A battery strapped to the flat roof of a quadcopter must not slide or chafe. Something between the two has to grip it while it presses down with up to 20 N. The roof plate is 26 mm wide from x = −29 to 28 mm, measured forward from the aircraft's centre, save for a swell to 27.4 mm within 6 mm of that centre, and 31 mm wide near x = −38. Flush screws with 6 mm heads lie at (±35, ±10) and must stay reachable with the part in place.

The plate has triangular lightening windows along its middle, and a long window on the centre line from x = −66 to −38, up to 12 mm wide. Covering them would only add weight. A 20 mm strap passes round plate and battery. The part goes on last and stays on through battery changes. 10,000 a year.

Rubber grips both the plate and the battery's wrap. EPDM sheet 1 mm thick is enough for that and adds little height or weight. It is die cut in one stroke, windows included, and its adhesive back needs no fasteners.

The pad is 88 mm long and follows the plate's edge along the waist, so the grip is as wide as the plate allows. It ends at x = 27, short of the front screw heads. The rear pair show through 6.4 mm holes, so the roof comes off without peeling the pad.

The triangular cut-outs repeat the plate's windows. At the back the pad forks round the long window, and at the front it ends in a V-shaped notch.

The model, in build123d:

```python
"""Battery pad."""

from build123d import *

PAD_THICK = 1
ARM_POST = (35, 10)
WAIST = [(-43.9, 11.8, 2), (-38.7, 15.7, 1.5), (-31.5, 15, 1.5), (-29, 12.8, 1.5), (-6, 13.1, 4), (-3.5, 13.7, 4), (3.5, 13.7, 4), (6, 13.1, 4)]
TAIL_WINDOW = [(-66.3, 0, 2), (-64.5, 4, 1.2), (-42, 6, 1.5), (-38.4, 0, 1.5)]
TRUSS = [[(1.4, 1.3, 1), (11.8, 1.3, 1), (1.4, 10.3, 1)],
         [(6, 9.2, 1), (14.4, 1.9, 1), (24.1, 9.2, 1)],
         [(17.2, 1.3, 1), (35.1, 1.3, 1), (28.1, 9.6, 1)]]
PAD_HALF = [*TAIL_WINDOW[:1:-1], (-59.6, 4.4, 1), (-61, 10.3, 1.5), *WAIST, (25, 13, 2), (27.8, 10, 1), (15.9, 0, 1)]
PAD_HOLE = 6.4


def flipped(corners, x=1, y=1):
    return [(x * c[0], y * c[1], *c[2:]) for c in corners]


def whole(half):
    """A half outline with its mirror image; points on the axis without a radius lie on a straight edge."""
    return [c for c in half if c[1] or c[2]] + flipped([c for c in half[::-1] if c[1]], y=-1)


def pair(place):
    return [place, (place[0], -place[1])]


def profile(corners):
    """A face from corners (x, y, radius)."""
    turn = sum(a[0] * b[1] - a[1] * b[0] for a, b in zip(corners, corners[1:] + corners[:1]))
    with BuildSketch(mode=Mode.PRIVATE) as sketch:
        Polygon(*[c[:2] for c in (corners if turn > 0 else corners[::-1])], align=None)
        for x, y, radius in corners:
            if radius:
                fillet(sketch.vertices().sort_by_distance((x, y, 0))[0], radius)
    return sketch.sketch


with BuildPart() as pad:
    extrude(profile(whole(PAD_HALF)), PAD_THICK)
    with BuildSketch():
        for side in (1, -1):
            for window in TRUSS[:2] + [flipped(w, x=-1) for w in TRUSS]:
                add(profile(flipped(window, y=side)))
        with Locations(*flipped(pair(ARM_POST), x=-1)):
            Circle(PAD_HOLE / 2)
    extrude(amount=PAD_THICK, mode=Mode.SUBTRACT)

result = pad.part
```
